Design the screw that drives a flat steel carrier down in an instrument lid. It does not turn; a captive brass nut turns around it. Clockwise must push the carrier down, with up to 250 N.

Heights are from the carrier's underside. The carrier is 2 mm thick with a 25.24 mm hole, and the screw is permanently joined to it. The space just below the carrier is free for 2.5 mm.

The nut, with a flange 24 mm across at its lower end, has an M10 x 1.5 left-hand thread in its lowest 12 mm, then a 10.2 mm bore. Its lower face stands 11 mm up when the carrier is lowest. When the carrier is highest it must come to rest on the screw at 0.5 mm. Above the nut's lower face there is 25.5 mm of height before a cap.

It is turned by hand, a few turns per use. We build 1,500 instruments a year, with one screw in each.

The screw must be welded to a steel plate, so I use mild steel S235, turned in one chucking and zinc plated after welding.

A foot 29 mm across and 2 mm thick lies under the carrier. A 25 mm spigot centres it in the hole with 0.12 mm of play each side. The spigot is 0.5 mm high, and its face is the upper stop for the nut. The load pulls on the weld, but 250 N round a 29 mm foot is very little.

The left-hand thread starts 3 mm up, above an undercut 8 mm across where the threading tool enters. The undercut sees only 250 / 50 mm² = 5 MPa.

The screw ends at 24.5 mm. At the lowest carrier position the nut's thread reaches 23 mm, so all 12 mm are still engaged below the 1 mm end chamfer. At the highest position the tip stands 24 mm into the nut, 1.5 mm short of the cap.

CAD program (CadQuery, mm):

```python
"""Lead screw. Its foot is welded under the carrier, whose hole lets the nut's flange in at the top of the travel"""

import cadquery as cq

SHEET = 2
LEAD_D = 10
LEAD_L = 24.5
SCREW_FOOT, SPIGOT_D, SPIGOT_H, UNDERCUT_D, THREAD_START = 29, 25, 0.5, 8, 3

r, foot, spigot, neck = LEAD_D / 2, SCREW_FOOT / 2, SPIGOT_D / 2, UNDERCUT_D / 2

# A half section (r, z), revolved.
result = (
    cq.Workplane("XZ")
    .polyline([
        (0, -SHEET), (foot, -SHEET), (foot, 0), (spigot, 0), (spigot, SPIGOT_H), (neck, SPIGOT_H),
        (neck, THREAD_START), (r, THREAD_START), (r, LEAD_L - 1), (r - 1, LEAD_L), (0, LEAD_L),
    ])
    .close()
    .revolve(360, (0, 0, 0), (0, 1, 0))
)
```
